- **Job:** closes one flank of a walk-behind lifting machine's chassis and ties its cross walls together. 200 a year.
- **Datum:** y runs rearward from the front axle, z up from the ground.
- **Wheel:** 200 mm diameter, centre (0, 100); it turns in the plate's own plane, at its front end.
- **Welded neighbours, all meeting the inner face:** leg cover, y 68 to 490, top at z 190; floor, z 180 to 195; front wall, y 490 to 500, up to z 758; bulkhead, y 1,040 to 1,050. The rear wall, 10 mm thick, butts on at y 1,250, z 55 to 660.
- **Hood:** stands 1 mm inside, z 758 to 915; M6 screws at (650, 778) and (980, 778).
- **Rear cover:** lies at z 660 behind y 1,051; M5 screws at y 1,100 and 1,200, 5 mm out from the inner face.
- **Cable clips:** three M6 at y 780, z 577, 632 and 687.
- **Load:** allow 1.5 kN m of bending at y 490.
- **Environment:** rain and kerbs; keep 50 mm off the ground.

One flat plate can meet every wall, so I laser-cut it from 10 mm S235 and weld it in. There is nothing to bend. Its thickness matches the rear wall, which continues it flush.

The outline follows the neighbours. It is low along the leg, rises at the front wall, slopes up beside the hood to z 875, and steps down to z 660 where the rear cover lies. The lower edge runs at z 55.

The weakest section is just ahead of the front wall, where only 135 mm of height remains. There 1.5 kN m gives 1.5 × 10⁶ / (10 × 135² / 6) = 49 MPa, even if nothing else helps.

A 220 mm circle about the axle cuts the front end back and leaves 10 mm round the tyre. The hood and clip holes are 6.6 mm. The cover's two M5 threads go 12 mm down into the upper edge, in the middle of the thickness, so the cover needs no separate ledge here.

CAD program (CadQuery, mm):

```python
"""Side plate, drawn lying flat: x runs rearward from the front axle (the brief's y), y up from the ground (its z), z through the thickness."""

import cadquery as cq

PLATE = 10
PITCH = {3: 0.5, 4: 0.7, 5: 0.8, 6: 1, 8: 1.25, 10: 1.5, 12: 1.75, 14: 2, 16: 2, 20: 2.5}
CLEAR = {3: 3.4, 4: 4.5, 5: 5.5, 6: 6.6, 8: 9, 10: 11, 12: 13.5, 14: 15.5, 16: 17.5}
DRILL_POINT = 0.3  # of the diameter, at 118 degrees
HALF_WIDTH = 430
INSIDE = HALF_WIDTH - PLATE
SKIRT_Z, LEG_Z = 55, 180
LEG_COVER_Y = 68
FRONT_Y, BULKHEAD_Y, CORNER_Y = 490, 1040, 1250
REAR_Y = 1360
WALL_Z, REAR_Z = 758, 660
SHOULDER_Y, SHOULDER_Z = 720, 875
WHEEL_D = 200
HOOD_SCREWS = [(650, 778), (980, 778)]
SIDE_SCREWS = [(780, 577 + 55 * k) for k in range(3)]
COVER_SCREWS = [*[(s * (HALF_WIDTH - PLATE / 2), y) for s in (-1, 1) for y in (1100, 1200)],
                *[(s * 200, REAR_Y - PLATE / 2) for s in (-1, 1)]]


def holes(d, points):
    """Round holes through the plate."""
    return cq.Workplane("XY").pushPoints(points).circle(d / 2).extrude(PLATE)


def tapped_hole(mouth, d, depth):
    """A blind metric thread, drilled three pitches deeper."""
    drill = d - PITCH[d]
    drilled = depth + 3 * PITCH[d]
    return (
        cq.Workplane("XY", origin=mouth)
        .polyline([(0, 0), (d / 2, 0), (d / 2, -depth), (drill / 2, -depth),
                   (drill / 2, -drilled), (0, -drilled - DRILL_POINT * drill)])
        .close()
        .revolve(360, (0, 0, 0), (0, 1, 0))
    )


def make_side_plate():
    step_y, top = BULKHEAD_Y + PLATE, LEG_Z + PLATE
    part = (
        cq.Workplane("XY")
        .polyline([(LEG_COVER_Y, SKIRT_Z), (CORNER_Y, SKIRT_Z), (CORNER_Y, REAR_Z), (step_y, REAR_Z), (step_y, SHOULDER_Z),
                   (SHOULDER_Y, SHOULDER_Z), (FRONT_Y, WALL_Z), (FRONT_Y, top), (LEG_COVER_Y, top)])
        .close()
        .extrude(PLATE)
    )
    for x, y, radius in [(step_y, SHOULDER_Z, 30), (SHOULDER_Y, SHOULDER_Z, 120)]:
        part = part.edges(cq.selectors.NearestToPointSelector((x, y, PLATE / 2))).fillet(radius)
    part = part.cut(holes(WHEEL_D + 20, [(0, WHEEL_D / 2)]))
    part = part.cut(holes(CLEAR[6], HOOD_SCREWS + SIDE_SCREWS))
    for y in [y for x, y in COVER_SCREWS if x > INSIDE]:
        part = part.cut(tapped_hole((y, REAR_Z, PLATE / 2), 5, 12))
    return part


result = make_side_plate()
```
